Needed: 3,000 a year of the first pinion in a robot's wrist drives, two per robot. It is driven by a servomotor whose 22 mm shaft has a 14 mm bore, 21 mm deep, and a reamed 4 mm cross hole 10 mm from its end. It drives a 97-tooth wheel of module 1.25 and profile shift -0.4, whose axis is 71.875 mm away. Counted outward from the shaft's end, the wheel spans 2 to 20 mm. Torque peaks at 20 N m and reverses at every move. The gears run in oil.

The centre distance leaves 18 teeth, with a shift of +0.4 to match the wheel. The root circle is then 20.4 mm, smaller than the motor's 22 mm shaft, so the pinion cannot be bored to slip over it. It gets a shank that goes inside instead.

The shank is 13.98 mm in diameter and 20 mm long, and is bonded in the bore. At 20 N m the bond sees 2,860 N / 880 mm² = 3.3 MPa. A 4 mm cross pin backs it up, and could carry the torque alone at about 114 MPa in shear.

The teeth are 22 mm wide and overlap the wheel by 2 mm at each end. The piece is turned and cross-reamed from 16MnCr5, then hobbed. Only the teeth are case-hardened, so the shank stays tough round its hole. The shank is ground first, and the flanks true to it.

The model, in CadQuery:

```python
"""Shank pinion. z = 0 is the face of the motor's flange; the shaft's end lies at z = -26, and outward is -z."""

import math
import cadquery as cq

LEAD_IN = 0.8
CLOSE = 0.02
SHIFT = 0.4  # of the profile, in modules
MOTOR_PLAY = 0.08
MODULE, TEETH = 1.25, 18
LOW, HIGH = -48, -26
SHANK_D = 14
SHANK_LENGTH = 20
CROSS_PIN_D = 4


def polar(r, angle):
    return (r * math.cos(math.radians(angle)), r * math.sin(math.radians(angle)))


def teeth(m, count, low, high, shift, thinned):
    """A gear with 20 degree involute teeth, one of them on +x; each tooth is thinned for play."""
    angle = math.radians(20)
    pitch = m * count / 2
    tip = m * (count / 2 + 1 + shift)
    base, root, step = pitch * math.cos(angle), pitch - (1.25 - shift) * m, 360 / count
    thick = m * (math.pi / 2 + 2 * shift * math.tan(angle)) - thinned

    def involute(a):
        return math.tan(a) - a

    def half(r):
        return math.degrees(thick / (2 * pitch) + involute(angle) - involute(math.acos(min(1, base / r))))

    start = math.hypot(base, pitch * math.sin(angle) - (1 - shift) * m / math.sin(angle))  # where the hob's straight flank ends
    land = step / 2 - math.degrees(0.15 * m / pitch)
    bend = min(half(root), 0.98 * land)
    flank = [start + (tip - start) * share for share in (0, 0.08, 0.28, 0.6, 1)]

    outline = cq.Workplane("XY", origin=(0, 0, low)).moveTo(*polar(root, land - step))
    for k in range(count):
        mid = k * step
        outline = (
            outline.lineTo(*polar(root, mid - land))
            .bezier([polar(root, mid - land), polar(root, mid - bend), polar(start, mid - half(start))])
            .spline([polar(r, mid - half(r)) for r in flank])
            .threePointArc(polar(tip, mid), polar(tip, mid + half(tip)))
            .spline([polar(r, mid + half(r)) for r in reversed(flank)])
            .bezier([polar(start, mid + half(start)), polar(root, mid + bend), polar(root, mid + land)])
        )
    return outline.close().extrude(high - low)


shank = (
    cq.Workplane("XY", origin=(0, 0, HIGH))
    .circle((SHANK_D - CLOSE) / 2)
    .extrude(SHANK_LENGTH)
    .faces(">Z")
    .edges()
    .chamfer(LEAD_IN)
)
cross_pin = (
    cq.Workplane("XZ", origin=(0, 0, HIGH + SHANK_LENGTH / 2))
    .circle(CROSS_PIN_D / 2)
    .extrude(SHANK_D / 2 + 1, both=True)
)

result = teeth(MODULE, TEETH, LOW, HIGH, SHIFT, MOTOR_PLAY / 2).union(shank).cut(cross_pin)
```
